- Supports the free end of a ball screw and takes the carriage's end stop.
- Datum: screw axis and carriage-side face.
- Stands on a land 29 mm below the axis, in a channel 61 mm wide. M5 screws come from below at x = ±17.5 and 4 mm dowels, 4 mm proud, at x = ±25.5, all 6 mm behind the face.
- Bearing: 26 mm outside, 8 mm wide, starting 0.3 mm behind the face. It must slide along the axis by 0.1 mm as the stage warms.
- Two buffers with M3 screws at (±19.5, 0) press on the face with 1,450 N together.
- An end plate seats 12 mm behind the face, with M3 screws at (±10, -23) and (±10, 14).
- A cover rests 20 mm above the axis, with M4 screws at x = ±25, 6 mm back.
- A 1.2 mm oiling needle passes through at (0, -21).
- 1,500 a year.

A solid 6061-T6 block, 60 mm wide, 49 mm high and 12 mm thick, gives every neighbour a machined face. It is milled on four sides and anodised.

The bearing's bore is 26 H7 right through. With no shoulder, the 8 mm ring is free to slide, and the bore can be cut in one pass.

The buffers push 29 mm above the land, so the thin block wants to tip: 1,450 N × 29 mm = 42 N m. The two M5 screws act 5.6 mm from the rear edge of its foot. At an assumed 6 kN each they hold 67 N m. Their threads run 11.5 mm deep.

Holes of 4.02 mm fit over the dowels and set the bore on the screw's line. A 4 mm hole, chamfered at the rear, guides the oiling needle.

The part in CadQuery (millimetres):

```python
"""End block.

x runs across from the screw axis, y from the carriage-side face away from the motor, z up from the underside of the stage's base.
The screw axis lies at z = 42 and the block's foot at z = 13.
"""

import cadquery as cq

PITCH = {3: 0.5, 4: 0.7, 5: 0.8, 6: 1}
edge_break = 0.4
lead_in = 0.5
axis_z = 42  # the screw above the underside of the stage's base
floor_z = 13
rail_z = 10
end_bolt_x = 17.5
pin_x = 25.5
dowel_slip = 4.02
dowel_hole_depth = 5
housing_w = 60
deck_z = 62
saddle_r = 0.8
cover_screw_x = 25
end_block_t = 12
oil_hole_d = 4  # through end plate and end block: at the far stop a 1.2 needle reaches the guide block's port with cover and load in place
end_screw_x, end_screws_z = 10, (19, 56)
oil_port_z = 11
float_od = 26  # 6000
rear_buffer_x = 19.5


def pairs(*points):
    """Each point and its mirror image in x."""
    return [(side * x, other) for x, other in points for side in (-1, 1)]


rear_buffer_holes = pairs((rear_buffer_x, axis_z))
oil_holes = [(0, rail_z + oil_port_z)]
end_plate_holes = pairs(*[(end_screw_x, z) for z in end_screws_z])
end_bolts = pairs((end_bolt_x, 0))
end_pins = pairs((pin_x, 0))
cover_screws = pairs((cover_screw_x, 0))
bolt_tap = 11.5
cover_tap = 9
small_tap = 7.5
ON_AXIS = [(0, axis_z)]

# The faces to drill from; top and under have their origins at mid-thickness
front = cq.Workplane("XZ")
rear = cq.Workplane(cq.Plane(origin=(0, end_block_t, 0), xDir=(-1, 0, 0), normal=(0, 1, 0)))
top = cq.Workplane("XY", origin=(0, end_block_t / 2, deck_z))
under = cq.Workplane(cq.Plane(origin=(0, end_block_t / 2, floor_z), xDir=(1, 0, 0), normal=(0, 0, -1)))


def drill_depth(size, depth):
    """How deep the core hole runs under a blind thread."""
    return depth + 2.5 * PITCH[size]


def tapped(body, face, points, size, depth):
    """A blind thread with its chamfer and core hole, at each point of a face."""
    return (
        body.copyWorkplane(face)
        .pushPoints(points)
        .cskHole(size, size + 2 * edge_break, 90, depth)
        .pushPoints(points)
        .hole(size - PITCH[size], drill_depth(size, depth))
    )


def saddle(length):
    """The plain block, which stands on the floor's lands on two dowels."""
    return (
        cq.Workplane("XY", origin=(0, length / 2, floor_z))
        .rect(housing_w, length)
        .extrude(deck_z - floor_z)
        .edges("|Z")
        .fillet(saddle_r)
        .faces("<Z or >Z")
        .edges()
        .chamfer(edge_break)
    )


# H7 right through: the 6000 floats in it
block = (
    saddle(end_block_t)
    .copyWorkplane(front)
    .pushPoints(ON_AXIS)
    .hole(float_od)
    .faces("<Y or >Y")
    .edges("%CIRCLE")
    .chamfer(lead_in)
)
block = tapped(block, front, rear_buffer_holes, 3, small_tap)
block = tapped(block, rear, end_plate_holes, 3, small_tap)
block = (
    block.copyWorkplane(rear)
    .pushPoints(oil_holes)
    .cskHole(oil_hole_d, oil_hole_d + 2 * edge_break, 90)
)
block = tapped(block, top, cover_screws, 4, cover_tap)
block = tapped(block, under, end_bolts, 5, bolt_tap)
block = (
    block.copyWorkplane(under)
    .pushPoints(end_pins)
    .cskHole(dowel_slip, dowel_slip + 2 * edge_break, 90, dowel_hole_depth)
)

result = block
```
